An oil bath's casing needs its right-hand wall. The wall supports one side of a deck that lifts off for service, and gives access to the room beside the tank.

Datum: machine centreline, heights from the floor; y points to the back.

- Outer face at x = 353. Front and back walls have their outer faces at y = −408 and 303, and are 1.5 and 1.2 thick.
- The casing's floor bends up below 493. The deck's underside is at 938.5.
- The wall is spot welded to what lies against its outer face: the corner posts, up to y = −365 in front and from y = 260 at the back, and between them the floor's rim, up to 518.
- The deck is held by M5 screws from above at x = 335, y = −385, −52.5 and 280, and presses down with 200 N.
- A hand with a tool must get in through at least 300 × 200, centred on y = −165, height 675.
- A cover over this opening has M5 screws 185 before and behind its centre and 130 above and below, and stands 10.5 off the wall.
- 40 a year.

I take 1.5 mm DC01, cut by laser and folded once. The top edge turns inward by 35 and gives the deck a flat ledge. The ledge reaches from x = 353 to 318, so the screws at 335 fall near its middle, with room for a clinch nut. Three 6.4 mm holes take these nuts; the fold also keeps the long upper edge straight.

The wall is 707 long and stops just inside the front and back walls, so the sheets don't clash when the casing is put together.

The opening is 330 × 220, a little more than asked, with corners of radius 15 that are kinder to hands and cables. Round it, four 7.1 mm holes take self-clinching standoffs, which reach 12 from the wall's inner face. They set the cover's 10.5 mm gap and carry its threads.

The model, in FreeCAD:

```python
"""Right panel. x = 0 is its outer face, 353 from the machine's centreline; y and z are the machine's."""

import math
import FreeCAD as App
import Part
from FreeCAD import Vector

SHEET = 1.5
STOUT = 2
CLINCH_HOLE = {4: 5.4, 5: 6.4, 6: 8.7}  # for self-clinching nuts
STANDOFF_HOLE = {3: 4.2, 5: 7.1}  # for self-clinching standoffs
CASE_W, CASE_FRONT, CASE_BACK, CASE_Z = 710, -410, 305, 490
CASE_Y = (CASE_FRONT + CASE_BACK) / 2
DECK_Z = 940
CASE_TOP = DECK_Z - SHEET
PANEL_FLANGE = 35
PANEL_Z = CASE_Z + 2 * SHEET  # lower edge of the panels, clear of the floor's bends
PANEL_X, PANEL_FRONT, PANEL_BACK = CASE_W / 2 - STOUT, CASE_FRONT + STOUT, CASE_BACK - STOUT  # their outer faces
DECK_SCREW_X, DECK_SCREW_YS = 335, (-385, CASE_Y, 280)
COVER_Y = -165
COVER_Z = 675
COVER_SCREWS = [(u * 185, v * 130) for u in (-1, 1) for v in (-1, 1)]
HATCH_L, HATCH_H = 330, 220  # way to the room beside the tank, behind the cover
HATCH_R = 15
X = Vector(1, 0, 0)
Z = Vector(0, 0, 1)


def pierce(centre, axis, d, reach=5):
    """Cutter for a round hole, reaching both ways from its centre."""
    return Part.makeCylinder(d / 2, 2 * reach, centre - axis * reach, axis)


near, far = PANEL_FRONT + STOUT, PANEL_BACK - STOUT

# Section of the sheet with its flange, extruded from front to back
bend_radius = SHEET
setback = bend_radius + SHEET  # from the sharp outer corner of the bend to where the bend begins


def at(x, z):
    return Vector(x, near, z)


def bend(r):
    """Quarter arc about the bend's centre, from the panel to the flange."""
    x, z = -setback, CASE_TOP - setback
    k = r * math.sqrt(0.5)
    return Part.Arc(at(x + r, z), at(x + k, z + k), at(x, z + r)).toShape()


outer = Part.makePolygon([
    at(-setback, CASE_TOP),
    at(-PANEL_FLANGE, CASE_TOP),
    at(-PANEL_FLANGE, CASE_TOP - SHEET),
    at(-setback, CASE_TOP - SHEET),
])
lower = Part.makePolygon([
    at(-SHEET, CASE_TOP - setback),
    at(-SHEET, PANEL_Z),
    at(0, PANEL_Z),
    at(0, CASE_TOP - setback),
])
section = Part.Wire([bend(setback)] + outer.Edges + [bend(bend_radius)] + lower.Edges)
panel = Part.Face(section).extrude(Vector(0, far - near, 0))

reach = 5
hatch = Part.makeBox(2 * reach, HATCH_L, HATCH_H, Vector(-reach, COVER_Y - HATCH_L / 2, COVER_Z - HATCH_H / 2))
hatch = hatch.makeFillet(HATCH_R, [e for e in hatch.Edges if e.BoundBox.XLength > reach])

cutters = [pierce(Vector(DECK_SCREW_X - PANEL_X, y, CASE_TOP), Z, CLINCH_HOLE[5]) for y in DECK_SCREW_YS]
cutters.append(hatch)
cutters += [pierce(Vector(0, COVER_Y + u, COVER_Z + v), X, STANDOFF_HOLE[5]) for u, v in COVER_SCREWS]

result = panel.cut(cutters)
Part.show(result)
```
